Two of these carry the trays' front ends, a display and a touch head on a delivery robot.

- Datum: the robot's centre plane (y = 0), deck top (z = 0), back of the tray-side liner (x = 0, forward positive).
- Deck: M6 screws come up at (10, ±95), (10, ±115) and (36.5, ±118).
- Liner: 4.2 mm thread-forming screws at y = ±105, z = 152 and 742.
- Tray brackets: M5, adjustable in height, on the x = 0 face at y = ±115, z = 205 to 660.
- Display frame and head bracket: M5 on the x = 20 plane at y = ±95, z = 360 to 783.
- Room: the display frame reaches y = ±108 from x = 20 forward; the cover's inside is at x = 44.
- Load: 164 N rearward at z = 916, shared by the two. The head should move only a few millimetres.
- 2,000 a year.

Stiffness fore and aft decides this part. A plain 20 x 40 slotted profile is only 20 mm deep that way, about 13,200 mm⁴, and 82 N at 916 mm would bend it 23 mm. The free room lies beside the display, so a hollow fin, 22 x 14 mm, runs forward there. It raises the section to about 84,000 mm⁴, and the bend falls to 3.6 mm.

An extruded 6063 section gives fin, slots and screw ports in one step. The slots take M5 nuts at any height, which the adjustable trays need. A third M6 port in the fin's tip holds the deck well forward of the other two.

Each piece is sawn to 792 mm. All ports are tapped at both ends and the liner's holes are drilled alike from both ends, so the right upright is the left one turned over.

CAD program (build123d, mm):

```python
"""Front upright, the left one. Its origin is the middle of the 20 x 40 profile on the deck's top, at (10, 105, 0) from the brief's datum.
LINER_SCREW_Z, DECK_Z, DECK_TOP and UPRIGHT_TOP count from the floor, 288 below the deck's top."""

from build123d import *

WALL = 3
LINER_SCREW_Z, LINER_PILOT = (440, 1030), 3.2
PLATE_T = 6
DECK_Z = 282
DECK_TOP = DECK_Z + PLATE_T
UPRIGHT_T, UPRIGHT_W, UPRIGHT_TOP, SLOT_PITCH = 20, 40, 1080, 20  # 20 x 40 profile, slot 6
FIN_L, FIN_T, FIN_PORT = 22, 14, (26.5, 13)  # the front uprights reach into the column's corners, to be stiff in the driving direction
UPRIGHT_THREAD = 17


def facing(point, way):
    """A place whose z points the given way; its x lies across the robot, or forward if z does."""
    return Plane(point, (1, 0, 0) if way[1] else (0, 1, 0), way).location


def pair(x, y):
    return [(x, y), (x, -y)]


def upright_section():
    """20 x 40 with six slots of size 6 and two ports for M6."""
    slot = [(3.1, 1), (-3.1, 1), (-3.1, -1.8), (-5.5, -1.8), (-5.5, -3.3), (-3, -5.8), (3, -5.8), (5.5, -3.3), (5.5, -1.8), (3.1, -1.8)]
    void = [(8.2, 2.7), (6.3, 2.7), (3.2, 5.8), (-3.2, 5.8), (-6.3, 2.7), (-8.2, 2.7)]
    mouths = [Location((s * UPRIGHT_T / 2, y), -90 * s) for s in (1, -1) for y in (SLOT_PITCH / 2, -SLOT_PITCH / 2)]
    with BuildSketch() as section:
        RectangleRounded(UPRIGHT_T, UPRIGHT_W, 1.5)
        with Locations(mouths + [Location((0, UPRIGHT_W / 2), 0), Location((0, -UPRIGHT_W / 2), 180)]):
            Polygon(*slot, align=None, mode=Mode.SUBTRACT)
        Polygon(*void, *[(-x, -y) for x, y in void], align=None, mode=Mode.SUBTRACT)
        with GridLocations(0, SLOT_PITCH, 1, 2):
            Circle(5 / 2, mode=Mode.SUBTRACT)
    return section.sketch


def front_upright_section():
    """The same with a hollow fin in place of one slot, and a third port in its tip."""
    with BuildSketch() as section:
        add(upright_section())
        with Locations((UPRIGHT_T / 2 + FIN_L, FIN_PORT[1])):
            RectangleRounded(FIN_L + 4, FIN_T, 1.5, align=(Align.MAX, Align.CENTER))
        with Locations((UPRIGHT_T / 2, SLOT_PITCH / 2)):
            Rectangle(6.5, 7, align=(Align.MAX, Align.CENTER))
            Rectangle(4, 11, align=(Align.MAX, Align.CENTER))
            Polygon((-5.8, -3), (-3.3, -5.5), (-3.3, 5.5), (-5.8, 3), align=None)
        with Locations((FIN_PORT[0] - 5.5, FIN_PORT[1])):
            RectangleRounded(13, FIN_T - 4, 1.5, align=(Align.MAX, Align.CENTER), mode=Mode.SUBTRACT)
        with Locations(FIN_PORT):
            Circle(5 / 2, mode=Mode.SUBTRACT)
    return section.sketch


def upright_ports(front):
    return pair(0, SLOT_PITCH / 2) + [FIN_PORT] * front


def liner_pilots(front):
    """The right front upright is the left one on its head, so it is drilled alike from both ends."""
    return [z - DECK_TOP for z in LINER_SCREW_Z] + [UPRIGHT_TOP - z for z in LINER_SCREW_Z] * front


section = front_upright_section()
front = True

length = UPRIGHT_TOP - DECK_TOP
with BuildPart() as upright:
    extrude(section, amount=length)
    with Locations([(x, y, z) for x, y in upright_ports(front) for z in [0] + [length] * front]):
        Cylinder(6 / 2, 2 * UPRIGHT_THREAD, mode=Mode.SUBTRACT)
    with Locations([facing((-UPRIGHT_T / 2, 0, z), (1, 0, 0)) for z in liner_pilots(front)]):
        Cylinder(LINER_PILOT / 2, 2 * WALL, mode=Mode.SUBTRACT)

result = upright.part
```
